A tradesman carries this open-topped tool box to the job by a handle on its front, so every gram counts. It holds 10 kg, with tools up to 350 long and 50 high, and weighs 13 kg complete.

Datum: underside, front face, middle. In the van it stands between tray sides 423.5 apart, in 274.5 of depth. A lid, 423 × 272 inside, comes down over it to 49 up. The lid's foam lining has its lower face 60 up and must be squeezed 1.7 all round, without being cut.

Latches are welded on the front 149 either side of the middle. Handle brackets are welded there too, 36 up and 63 to 106 out, and pull with 65 N each. A hinge leaf 360 long is welded on the back. All of them need flat wall. 6,000 a year, often wet.

Weight settles the sheet: 0.8 mm DC01 steel instead of 1 mm saves about 0.3 kg a case. Steel also lets latches, brackets and hinge be welded straight on.

The body is 421 × 270 mm, which gives the lid 1 mm of play a side. The thin walls get their stiffness from the rim, which is rolled inward into an open hem 3.6 mm wide with a 6 mm leg. This also gives the foam a round edge to close on, 61.7 mm up, for the 1.7 mm squeeze. Between the hems there is 413.8 mm for tools.

It is laser cut and folded from one piece. Tabs of 20 mm on the front and back walls are spot welded inside the sides, and end just below the hems. Small reliefs at the floor's corners let the last punch pass between the rims. Outside, all four walls stay flat. Powder coat follows the welding.

The part in FreeCAD (millimetres):

```python
"""Case body. The origin is the middle of the underside; the front face lies at y = -135."""

import FreeCAD as App
import Part
from FreeCAD import Vector
import math

T = 1  # the lid's sheet; also the tabs' clearance from the floor's bend and from the hems
CASE_T = 0.8  # case bodies and hinges
BEND = 1  # inside radius of every bend
SEAM = 0.2  # added clearance at the reliefs and the rims' ends
LAP = 20  # spot-welded flanges
LAP_GAP = 0.1  # a corner tab swings in so far from its wall, and the electrodes close the gap
CASE_W = 421
CASE_H = 66
CASE_D = 270
HEM = 6
LINER_T, LINER_SQUEEZE = 5, 1.7  # firm closed-cell PE foam, 0.3 MPa at this squeeze on the case's rim
XZ = App.Placement(Vector(0, 0, 0), App.Rotation(Vector(1, 0, 0), 90))
YZ = App.Placement(Vector(0, 0, 0), App.Rotation(Vector(1, 1, 1), 120))


def extruded(placement, outline, length):
    """Prism centred on the placement's xy plane. The outline lists corners and three-point arcs, joined by lines."""
    pieces = [[Vector(u, v, -length / 2) for u, v in piece] for piece in outline]
    edges = []
    for piece, following in zip(pieces, pieces[1:] + pieces[:1]):
        if len(piece) == 3:
            edges.append(Part.Arc(*piece).toShape())
        edges.append(Part.LineSegment(piece[-1], following[0]).toShape())
    prism = Part.Face(Part.Wire(edges)).extrude(Vector(0, 0, length))
    prism.Placement = placement
    return prism


def folded(placement, width, height, length, t=T):
    """Sheet bent at right angles into a channel, open toward the placement's +y. The sizes are outside sizes."""
    x, edge = width / 2, BEND + t
    m = 1 - math.sqrt(0.5)  # the middle of a bend, as a share of its radius
    outline = [
        [(-x, height)],
        [(-x, edge), (-x + m * edge, m * edge), (-x + edge, 0)],
        [(x - edge, 0), (x - m * edge, m * edge), (x, edge)],
        [(x, height)],
        [(x - t, height)],
        [(x - t, edge), (x - t - m * BEND, t + m * BEND), (x - edge, t)],
        [(-x + edge, t), (-x + t + m * BEND, t + m * BEND), (-x + t, edge)],
        [(-x + t, height)],
    ]
    return extruded(placement, outline, length)


def lapped_pan(width, depth, height, t=T, hem=0):
    """Four high walls folded up from a floor; tabs on the front and back walls are spot welded inside the sides."""
    edge, x, y = BEND + t, width / 2 - t - LAP_GAP, depth / 2
    low, high = edge + T, height - hem
    tabs = folded(App.Placement(Vector(0, -y, (low + high) / 2), App.Rotation()), 2 * x, LAP, high - low, t)
    sides = [
        Part.makeBox(t, depth, height - edge, Vector(left, -y, edge))
        for left in (-width / 2, width / 2 - t)
    ]
    return tabs.multiFuse(
        [
            tabs.rotated(Vector(0, 0, 0), Vector(0, 0, 1), 180),
            folded(YZ, depth, height, 2 * (x - edge), t),
            folded(XZ, width, height, depth - 2 * edge, t),
        ]
        + sides
    )


r = BEND + CASE_T
height = CASE_H - T - LINER_T + LINER_SQUEEZE - r
body = lapped_pan(CASE_W, CASE_D, height, CASE_T, HEM + T)

# reliefs, so that the last punch passes between the rims
for x in (-CASE_W / 2, CASE_W / 2):
    for y in (-CASE_D / 2, CASE_D / 2):
        body = body.cut(Part.makeBox(4 * (r + SEAM), 2 * r, r, Vector(x - 2 * (r + SEAM), y - r, 0)))

rims = []
for plane, across, along in ((XZ, CASE_W, CASE_D), (YZ, CASE_D, CASE_W)):  # the rim is rolled inward
    outside, inside = across / 2, across / 2 - 2 * r
    outline = [
        [(outside, height), (outside - r, height + r), (inside, height)],
        [(inside, height - HEM)],
        [(inside + CASE_T, height - HEM)],
        [(inside + CASE_T, height), (outside - r, height + BEND), (outside - CASE_T, height)],
    ]
    rim = extruded(plane, outline, along - 4 * (r + SEAM))
    rims += [rim, rim.rotated(Vector(0, 0, 0), Vector(0, 0, 1), 180)]

result = body.multiFuse(rims).removeSplitter()
Part.show(result)
```
